Behind a robot's battery hatch, a removable tail carries a laser scanner, charging contacts and a safety edge; this bracket joins them to the 12 mm base plate. A 3 mm tail plate, 170 mm wide, is welded across the bracket's rear edge and holds the contacts and the safety edge. Sizes run from the centre line, forward from that plate, and up from the base plate. M6 threads lie at ±103, 8 and 30 mm forward, with 5 mm dowels between them at 19. The scanner's base stands 67 mm up, on two M4 screws at ±20, 31 mm forward. A 22 mm socket faces right as seen from the robot's front, 56 mm forward and 34 up, and the contacts' leads run below the scanner. Battery fixings begin 74 mm forward within ±118, and 68 mm forward outside it. The edge can push with 250 N, 300 mm off centre. After each battery change the scanner must return to its aim. 200 robots are made a year.

The scanner needs a raised seat with free space below for leads, and that is a hat section: top, two walls and two feet from one S235 sheet, laser-cut and bent four times. It is 170 mm wide over its walls and 73 mm long, 1 mm short of the battery fixings; its feet end at ±115, 3 mm inside those at the sides.

The push of 250 N at 300 mm twists the tail with 75 N m. The feet's fixings lie 206 mm apart, so the twist loads each side with about 364 N. The push itself adds 125 N on the side where it acts. That makes 489 N, which 3 mm steel and two M6 screws a side carry.

Screws alone would let the scanner shift within their clearance. Two dowels are therefore pressed into the feet, in holes of 4.98 mm. These are reamed after welding, together with the base plate, so bending and welding errors don't matter, but each tail stays with its chassis. The base plate's holes are then opened to 5.02 mm, so that the dowels slip in and out. The right wall has a 22.3 mm hole for the socket.

The model, in FreeCAD:

```python
"""Tail bracket.

x runs from the centre line to the right, as seen from the robot's front. y runs backward, and the tail plate's front face lies at y = 386.
z = 0 is the top of the base plate; the Z_ constants and the socket's 76 count from the floor, 42 mm lower.
"""

import math

import FreeCAD as App
import Part
from FreeCAD import Vector

BUTTON_HOLE = 22.3              # IEC 60947-5-1 panel hole
Z_SCANNER = 109
Z_BASE = 30
BASE_T = 12
Z_FLOOR = Z_BASE + BASE_T
TAIL_Y, TAIL_T, TAIL_HALF, TAIL_FOOT = (313, 386), 3, 85, 115
TAIL_SCREWS = [(s * 103, y) for y in (356, 378) for s in (1, -1)]
TAIL_DOWELS = [(s * 103, 367) for s in (1, -1)]
DOWEL = (5, 10)
TAIL_SOCKET_AT = (330, 76)
REAR_SCANNER_Y = 355
PRESS = 0.02
SCANNER_HOLES = 40
CLEAR = {3: 3.4, 4: 4.5, 5: 5.5, 6: 6.6, 8: 9, 10: 11}
UP = Vector(0, 0, 1)
BACK = Vector(0, 1, 0)
LEFT = Vector(-1, 0, 0)


def holes(shape, points, along, d, depth):
    return shape.cut([Part.makeCylinder(d / 2, depth, Vector(*p), along) for p in points])


def pair(x, *rest):
    return [(x, *rest), (-x, *rest)]


def outline(points):
    """A polygon; a third number rounds that corner."""
    corners = [Vector(p[0], p[1], 0) for p in points]
    rounds = []
    for k, p in enumerate(corners):
        if len(points[k]) < 3:
            rounds.append((p, p, p))
            continue
        radius = points[k][2]
        to_last = (corners[k - 1] - p).normalize()
        to_next = (corners[(k + 1) % len(corners)] - p).normalize()
        half = to_last.getAngle(to_next) / 2
        reach = radius / math.tan(half)
        middle = p + (to_last + to_next).normalize() * (radius / math.sin(half) - radius)
        rounds.append((p + to_last * reach, middle, p + to_next * reach))
    edges = []
    for k, (start, middle, end) in enumerate(rounds):
        if len(points[k]) == 3:
            edges.append(Part.Arc(start, middle, end).toShape())
        edges.append(Part.LineSegment(end, rounds[(k + 1) % len(rounds)][0]).toShape())
    return Part.Face(Part.Wire(edges))


def folded(points, t, radius):
    """The section of a folded sheet: one face follows the points, and the metal lies to their left."""
    points = [Vector(*p) for p in points]
    ways = [(b - a).normalize() for a, b in zip(points, points[1:])]
    near, far = [], []
    for k, p in enumerate(points):
        before, after = ways[max(k - 1, 0)], ways[min(k, len(ways) - 1)]
        q = p + UP.cross(before + after) * (t / (1 + before.dot(after)))
        turn = before.cross(after).z
        radii = [[], []] if abs(turn) < 1e-6 else [[radius + t], [radius]] if turn > 0 else [[radius], [radius + t]]
        near.append((p.x, p.y, *radii[0]))
        far.append((q.x, q.y, *radii[1]))
    return outline(near + far[::-1])


x, h = TAIL_HALF - TAIL_T, Z_SCANNER - TAIL_T - Z_FLOOR
section = folded([(-TAIL_FOOT, 0), (-x, 0), (-x, h), (x, h), (x, 0), (TAIL_FOOT, 0)], TAIL_T, TAIL_T)
section.Placement = App.Placement(Vector(0, TAIL_Y[0], 0), App.Rotation(Vector(1, 0, 0), 90))
hat = section.extrude(BACK * (TAIL_Y[1] - TAIL_Y[0]))
hat = holes(hat, TAIL_SCREWS, UP, CLEAR[6], TAIL_T)
hat = holes(hat, TAIL_DOWELS, UP, DOWEL[0] - PRESS, TAIL_T)
hat = holes(hat, [(TAIL_HALF, TAIL_SOCKET_AT[0], TAIL_SOCKET_AT[1] - Z_FLOOR)], LEFT, BUTTON_HOLE, TAIL_T)
hat = holes(hat, pair(SCANNER_HOLES / 2, REAR_SCANNER_Y, h), UP, CLEAR[4], TAIL_T)

result = hat
Part.show(result)
```
